The base of a palletizing station needs a long member on its left side, which carries one side of the cabinet and a sensor that sees the pallet.

- It fills the 1,040 mm between two cross members, 80 mm high, and lies on the base plate. Lengths below count from the front end.
- Two more members, 80 mm square, butt against its inner side, centred at 360 and 972 mm.
- The cabinet's flange lies on top. Its M6 bolts come from above at 90, 370, 650 and 880 mm, 28 mm out from the inner side. Nothing can be reached from below once the base is built.
- The sensor, M12x1 and 50 mm long, looks outward at 850 mm, at half height. Its 4 mm cable leaves on the inner side through an M16 gland.
- Load: about 40 kg of cabinet, and people leaning on it.
- Width up to 90 mm. 300 a year.

A closed section suits a member that is welded at both ends and loaded off its middle, so I take square tube in S235, 80 x 80 mm, sawn to 1,040 mm. It matches the cross members' height and leaves flat sides to butt against.

The fixings decide the wall. Nobody can hold a nut inside a welded tube, so every thread is cut straight into the wall. At 6 mm, M6 gets six turns, the sensor's M12x1 also six, and the M16x1.5 gland four. Forty kilograms would need far less.

The four M6 holes go through the top wall only, 12 mm inward of the tube's centre line, under the cabinet's flange. The sensor's thread and the gland's thread face each other at 850 mm, so the cable runs straight across the tube and out. All that remains after sawing is drilling and tapping from three sides.

The model, in CadQuery:

```python
"""Left beam. x runs to the back from the middle of its length, so the front end lies at x = -520; y points outward, and z = 0 is half height."""

import cadquery as cq

BASE_FRONT = -790
BASE_BACK = 410
BEAM = 80
LONG_WALL = 6
BEAM_R = 8
BEAM_X = 250
PALLET_SENSOR_Y = 140
SENSOR_M = 12
SENSOR_WAY = 16
FRAME_BOLTS_Y = (-620, -340, -60, 170)
FRAME_BOLT_X = 238


def beam(length, wall):
    """Square tube along x."""
    inside = BEAM - 2 * wall
    bore = cq.Workplane("XY").box(length, inside, inside).edges("|X").fillet(BEAM_R - wall)
    return cq.Workplane("XY").box(length, BEAM, BEAM).edges("|X").fillet(BEAM_R).cut(bore)


LONG_BEAM_L = BASE_BACK - BASE_FRONT - 2 * BEAM
BASE_MIDDLE = (BASE_FRONT + BASE_BACK) / 2


def long_beam_holes(side):
    """Cabinet bolts on top, the pallet sensor outside, its cable's gland inside. The beam lies with its x to the back."""
    x = PALLET_SENSOR_Y - BASE_MIDDLE
    bolts = (
        cq.Workplane("XY", origin=(0, 0, BEAM / 2))
        .pushPoints([(y - BASE_MIDDLE, side * (BEAM_X - FRAME_BOLT_X)) for y in FRAME_BOLTS_Y])
        .circle(6 / 2)
        .extrude(-LONG_WALL)
    )
    sensor = (
        cq.Workplane("XZ", origin=(x, -side * BEAM / 2, 0))
        .circle(SENSOR_M / 2)
        .extrude(-side * LONG_WALL)
    )
    way = (
        cq.Workplane("XZ", origin=(x, side * BEAM / 2, 0))
        .circle(SENSOR_WAY / 2)
        .extrude(side * LONG_WALL)
    )
    return bolts, sensor, way


side = -1

bolts, sensor, way = long_beam_holes(side)
result = beam(LONG_BEAM_L, LONG_WALL).cut(bolts).cut(sensor).cut(way)
```
